Four of these carry a 96 g fan module in a server, and must keep its vibration from the sheet metal.
- Datum: the module's outer face, where the pin bears, z = 0, z outward.
- Module: a 3.5 mm hole through 7.0 mm of plastic. The pin is fitted from outside; behind the plastic, the corner can be reached from the side. There, 24 mm of length is free, measured from z = 0, and a 3.2 mm hole runs on beyond. On the side toward the fan, the duct's wall passes 2.4 mm from the hole's axis.
- Chassis: a 1.0 mm sheet wall from z = 1.25 to 2.25, with an open-topped slot 6.5 mm wide. The module is lowered in and lifted out by hand.
- Neighbouring surfaces allow a head up to 10 mm across.
- Load: 0.25 N at rest, 10 N for a moment when the module is pushed home.
- 50 °C for five years.
- Yearly need: 1,200,000.

Soft support that lasts five years at 50 °C points to silicone. The pin is pressed in a mould that parts along its axis, which frees the groove and the cone.

The head is 9.4 mm across and 3.9 mm high. Its groove, 6.5 mm across and 1.1 mm wide, takes the 1.0 mm wall, so rubber lies on both sides of it. The 10 N push gives 10 / (6.5 × 1.0) = 1.5 MPa, which silicone takes for a moment and recovers from.

The pin pulls itself in. A 2.6 mm tail with a 3.4 mm ball goes through the hole first. When it is pulled, the 5.2 mm cone thins, folds at two 0.5 mm slits and springs out behind. Its radius of 2.6 mm meets the duct's wall 2.4 mm from the axis, and the soft rubber gives way by those 0.2 mm. The neck is 6.4 mm long as moulded for 7.0 mm of plastic, so it stays stretched by 9% and holds the head down.

The tail stays on and ends about 24.5 mm behind the face, once stretched.

The part in CadQuery (millimetres):

```python
"""Isolation pin. z = 0 bears on the module's outer face; the groove in the head drops into a slot of the chassis."""

import cadquery as cq

HOLE_D = 3.5
FLANGE_T = 4.4
PLAY = 0.1
FIT = 0.2
GUARD_T = 2.6
GRIP = GUARD_T + FLANGE_T
NECK_L = GRIP - 0.6  # as moulded; it is stretched in place
HEAD_D, HEAD_H, HEAD_GROOVE_D, HEAD_GROOVE_Z = 9.4, 3.9, 6.5, (1.2, 2.3)
CONE_D, CONE_L, CONE_SLIT, TAIL_D, BALL_D, BALL_Z = 5.2, 4, 0.5, 2.6, 3.4, 22.2

g0, g1 = HEAD_GROOVE_Z
pin = (
    cq.Workplane("XZ")
    .polyline([
        (0, -BALL_Z), (TAIL_D / 2, -BALL_Z), (TAIL_D / 2, -GRIP - CONE_L), (CONE_D / 2, -GRIP - 1),
        (CONE_D / 2, -NECK_L), (HOLE_D / 2, -NECK_L), (HOLE_D / 2, 0),
        (HEAD_D / 2, 0), (HEAD_D / 2, g0), (HEAD_GROOVE_D / 2, g0), (HEAD_GROOVE_D / 2, g1),
        (HEAD_D / 2, g1), (HEAD_D / 2, HEAD_H), (0, HEAD_H),
    ])
    .close()
    .revolve(360, (0, 0), (0, 1))
)
pin = (
    pin.edges("%CIRCLE")
    .filter(lambda e: e.radius() > HEAD_D / 2 - PLAY or abs(e.radius() - CONE_D / 2) < PLAY)
    .fillet(0.4)
)
pin = pin.union(cq.Workplane(origin=(0, 0, -BALL_Z)).sphere(BALL_D / 2))

# A slit in each side lets the cone fold as it is pulled through
slits = (
    cq.Workplane(origin=(0, 0, -GRIP - CONE_L))
    .rarray(HOLE_D + CONE_D + FIT, 1, 2, 1)
    .box(CONE_D, CONE_SLIT, GRIP + CONE_L - NECK_L, centered=(True, True, False))
)

result = pin.cut(slits)
```
